Overload protection in each pole of a 63 A breaker comes from this strip, which carries the load current and, as it warms, must bend down across a 0.4 mm gap and push a trip bar's toe 0.9 mm further; the whole pole may lose 5 W. Heights are from the chamber floor and widths from the pole's middle: a 9.6 mm wide load strap joins the lower face up to 7.5 mm and then leans away, an arc runner joins the upper face up to 5.7 mm, a 4 mm braid lies on the upper face at 27.2 to 31.5 mm, from 3.25 mm left to 0.75 mm right, and the toe starts at 35 mm, from 3.6 mm left to 1.3 mm right. A striker's rod passes at 31.8 to 33.9 mm, 4 to 6 mm left, and the middle pole's latch begins at 31.2 mm, 3.5 mm right; 300,000 a year serve in air of −30 to 70 °C.

The strip senses and pushes by itself, so no separate heater or actuator is needed. It is blanked flat from clad strip, with the layer that expands more on the upper face, so that heat bends it down toward the toe.

It is 9.5 mm wide and 0.6 mm thick, a section of 5.7 mm², in a grade of 0.20 µΩ·m. Some 20 mm of it carries current between strap and braid. That is 0.20 × 20 / 5.7 = 0.70 mΩ, or 2.8 W at 63 A, which leaves 2.2 W of the 5 W for the rest of the pole. The pole's trip coil, 120 mm of 3.2 mm copper wire, takes 1.0 W and the other copper about 0.5 W. That leaves 0.7 W for the contacts, or 0.18 mΩ, and their resistance is still to be measured. A strip 0.8 mm thick in a grade of 0.35 µΩ·m would have 0.35 × 20 / 7.6 = 0.92 mΩ and take 3.7 W. The 1.3 W left would be too little for the copper alone.

The tip must travel 0.4 + 0.9 = 1.3 mm. About 1.5 mm of free bend at 100 K is an estimate for that thicker strip, still to be tested. The 0.6 mm strip warms less at the same current, some 100 × 2.8 / 3.7 = 76 K, but bends more for being thinner: 1.5 × 0.76 × 0.8 / 0.6 = 1.5 mm. Lower resistivity alone would not do, as 0.25 µΩ·m at 0.8 mm thick gives 2.6 W, some 70 K and only 1.1 mm. At 0.6 mm the strip has about 0.4 of the stiffness, so its push on the toe must be tested as well as its bend.

The lower face meets the load strap and sets the gap to the toe, so it keeps its place, and the upper face lies 0.2 mm lower than a 0.8 mm strip's would. The designers of the arc runner, the braid and the base are asked to lower the runner's foot, the braid's end and the rib that backs the runner by 0.2 mm to match.

From 30 mm up the strip is only a 4.5 mm tongue, set off to the left. At full width it would foul the striker's rod on one side and the latch on the other. The tongue ends at 36 mm, so it overlaps the toe by 1 mm.

CAD program (OpenSCAD, mm):

```openscad
// Bimetal. The chamber floor lies at z = FLOOR, so z is the brief's height plus 8.5 mm.
// The upper face looks along +y, and heat bends the strip toward -y.

$fn = 96;

PLAY = 0.2;
FLOOR = 8.5;
BIMETAL_Y = -26.2;
BIMETAL_T = 0.6; // in a grade of 0.20 µΩ·m
FOOT = FLOOR + PLAY;
// x, z, corner radius
BIMETAL = [
    [-4.75, FOOT, 0.5],
    [4.75, FOOT, 0.5],
    [4.75, 34, 1],
    [1.1, 38.5, 1],
    [1.1, 44.5, 0.5],
    [-3.4, 44.5, 0.5],
    [-3.4, 38.5, 1],
    [-4.75, 36, 1]
];

function xy(p) = [p[0], p[1]];
function unit(v) = v / norm(v);

// Arc of radius r, tangent to both sides of the corner p between a and b
function corner(a, p, b, r) =
    let (
        u = unit(a - p),
        v = unit(b - p),
        half = acos(u * v) / 2,
        centre = p + unit(u + v) * r / sin(half),
        start = p + u * r / tan(half) - centre,
        from = atan2(start[1], start[0]),
        side = sign(u[1] * v[0] - u[0] * v[1]),
        turn = side * (180 - 2 * half),
        steps = ceil($fn * abs(turn) / 360)
    )
    [for (i = [0 : steps])
        let (angle = from + turn * i / steps)
        centre + r * [cos(angle), sin(angle)]];

module outline(points) {
    n = len(points);
    polygon([
        for (i = [0 : n - 1])
            each corner(
                xy(points[(i + n - 1) % n]),
                xy(points[i]),
                xy(points[(i + 1) % n]),
                points[i][2]
            )
    ]);
}

module bimetal() {
    translate([0, BIMETAL_Y + BIMETAL_T, 0])
        rotate([90, 0, 0])
            linear_extrude(BIMETAL_T)
                outline(BIMETAL);
}

bimetal();
```
